- Front end of a folding temple on rimless glasses: it pivots on a wire hook and holds the temple wire. No screws.
- Datum: pivot axis; x back, y toward the head, temple open.
- Hook: 1 mm wire, 1.03 mm lacquered, bent flat. Eye 2.0 mm inside with a 1.8 mm mouth on the head side; its tail reaches 2.7 mm from the datum.
- The hook's stem arrives from the front on the head side, 38° to x, its axis passing the datum on the outward side, 0.9 mm away measured square to the stem, and must stop the open temple.
- Friction holds the temple at any angle. At 30° of fold it can be pressed off the hook.
- Temple wire: 1 mm, starting at (5, −1.4) and heading 10° outward, its first 4 mm flattened to 0.4 × 1.96 mm, upright. After 5.5 mm it curves toward the head: 17° at 60 mm radius, then 8° at 265 mm.
- Load: 0.3 N outward at a point 126 mm back and 35 mm down.
- Folds by 84.5°; sweat, −20 to 55 °C.
- 80,000 a year.

PA6 slides quietly on lacquered wire, gives a little in the snap, and can be moulded straight over the temple wire, which its flat end keys against twist. The body runs 24 mm along the wire, so the bending moment enters gently.

A slot 1.12 mm high leaves two cheeks that guide the hook. It reaches 3.6 mm behind the pivot, clear of the hook's tail at 2.7 mm. The pivot is 2.06 mm, a squeeze of 0.06 mm in the eye, and blends into the cheeks with hollows that suit round wire. Two flats, 1.94 mm across, meet the mouth at 30° of fold.

A 1.8 mm post, 4.7 mm ahead of the pivot, closes the nose. Its flat lies on the stem when open. Square to the stem the lever is 4.1 mm, so it takes 0.3 × 126 / 4.1 = 9 N. The gap between post and pivot lets the hook be threaded in.

The slot is open on both sides, so the two mould halves form it. Three pairs of 0.8 mm holes are left by the pins that hold the wire during moulding.

The part in CadQuery (millimetres):

```python
"""Hinge body."""

import cadquery as cq

END_D, STEM_L, EYE_R = 1, 7.2, 1.5
BAR = [(7.5, 0, 38, 3)]
STEM = [(STEM_L, 180, 37, EYE_R)]
FLAT_T, FLAT_W, FLAT_RUN = 0.4, 1.96, 1.2
BODY_ROWS = [(-5.3, 1.5, 2.3, 2.6), (0, 0, 3.4, 3.2), (6, -1.5, 2.9, 3.2),
             (13, -2.7, 2.2, 2.8), (22, -3.2, 2, 2.3), (29, -2.7, 2, 2.1)]
BODY_ROUND = 0.4  # corner radius, as a share of the width
NOSE_R, HEEL_R = 0.8, 0.25
SLOT_BACK, SLOT_H = 3.6, 1.12  # the lacquered hook runs clear of the cheeks
PIVOT_D = 2.06  # the hook springs onto the waist of this spool, so the temple stays put
PIVOT_FLATS = 1.94
POST_D, POST_AT = 1.8, (-4.6, 0.85)  # it closes the nose, and is slim enough to thread the hook round it
STAY_D, STAYS_AT = 0.8, [7, 13, 21]  # holes of the mould's pins, which hold the wire from both sides
OPEN = 76  # between the open temple and the bar at the start of the hook's wire
WIRE_D = 1
ANCHOR_AT, ANCHOR_TOE, ANCHOR_L = (5, -1.4), -10, 4  # flat end that keys the wire in the hinge body
BOW = [(5.5, 0, 17, 60), (0, 0, 8, 265)]  # the temple's reach from front to back


def after(table):
    """The frame at the end of a bend table: x along the wire, y toward its last bend."""
    at = cq.Location()
    for straight, turn, bend, radius in table:
        at = (at * cq.Location((straight, 0, 0), (1, 0, 0), turn)
              * cq.Location((0, radius, 0), (0, 0, 1), bend)
              * cq.Location((0, -radius, 0)))
    return at


# the hinge in the frame of the hook's wire, which starts at the origin along x
EYE = (after(BAR + STEM) * cq.Location((0, -EYE_R, 0))).toTuple()[0]
HINGE = cq.Location(EYE, (0, 0, 1), OPEN)
STOP = HINGE.inverse * after(BAR) * cq.Location((0, -END_D / 2, 0))  # along the outside of the stem, in the hinge body


def make_left_temple_wire():
    """The temple's wire as far as the end of its bow, hammered flat at the front."""
    round_from = ANCHOR_L + FLAT_RUN * WIRE_D
    flat = cq.Workplane("YZ").rect(FLAT_T * WIRE_D, FLAT_W * WIRE_D).extrude(ANCHOR_L)
    run = (
        cq.Workplane("YZ", origin=(ANCHOR_L, 0, 0))
        .rect(FLAT_T * WIRE_D, FLAT_W * WIRE_D)
        .workplane(offset=FLAT_RUN * WIRE_D)
        .circle(WIRE_D / 2)
        .loft()
    )
    path = (
        cq.Workplane("XY")
        .moveTo(round_from, 0)
        .lineTo(BOW[0][0], 0)
        .tangentArcPoint(after(BOW[:1]).toTuple()[0], relative=False)
        .tangentArcPoint(after(BOW).toTuple()[0], relative=False)
    )
    bow = cq.Workplane("YZ", origin=(round_from, 0, 0)).circle(WIRE_D / 2).sweep(path)
    return flat.union(run).union(bow)


def body_section(x, y, width, height):
    """A rounded rectangle across the hinge body."""
    outline = cq.Workplane("YZ", origin=(x, y, 0)).rect(width, height).val()
    return outline.fillet2D(BODY_ROUND * width, outline.Vertices())


pivot = (
    cq.Workplane("XY")
    .cylinder(SLOT_H, PIVOT_D / 2)
    .intersect(cq.Workplane("XY").box(PIVOT_FLATS, 2 * PIVOT_D, SLOT_H))
)

# the open temple stops with its flat on the stem
post = (
    cq.Workplane("XY")
    .cylinder(SLOT_H, POST_D / 2)
    .translate((*POST_AT, 0))
    .cut(cq.Workplane(cq.Plane(STOP)).box(STEM_L, POST_D, 2 * SLOT_H, centered=(False, False, True)))
)

# it leaves two cheeks, joined by pivot and post, which are waisted to suit the wire
slot = (
    cq.Workplane("XY")
    .box(3 * SLOT_BACK, 3 * SLOT_BACK, SLOT_H)
    .translate((-SLOT_BACK / 2, 0, 0))
    .cut(pivot)
    .cut(post)
    .faces("|Z")
    .edges()
    .fillet(END_D / 2)
)

body = cq.Workplane(obj=cq.Solid.makeLoft([body_section(*row) for row in BODY_ROWS]))
body = body.faces("<X").edges().fillet(NOSE_R)
body = body.faces(">X").edges().fillet(HEEL_R)

stays = (
    cq.Workplane("XZ", origin=(0, 5, 0))
    .pushPoints([(x, 0) for x in STAYS_AT])
    .circle(STAY_D / 2)
    .extrude(10)
)

# it is moulded over the wire
wire = make_left_temple_wire().rotate((0, 0, 0), (0, 0, 1), ANCHOR_TOE).translate((*ANCHOR_AT, 0))

result = body.cut(slot).cut(stays).cut(wire)
```
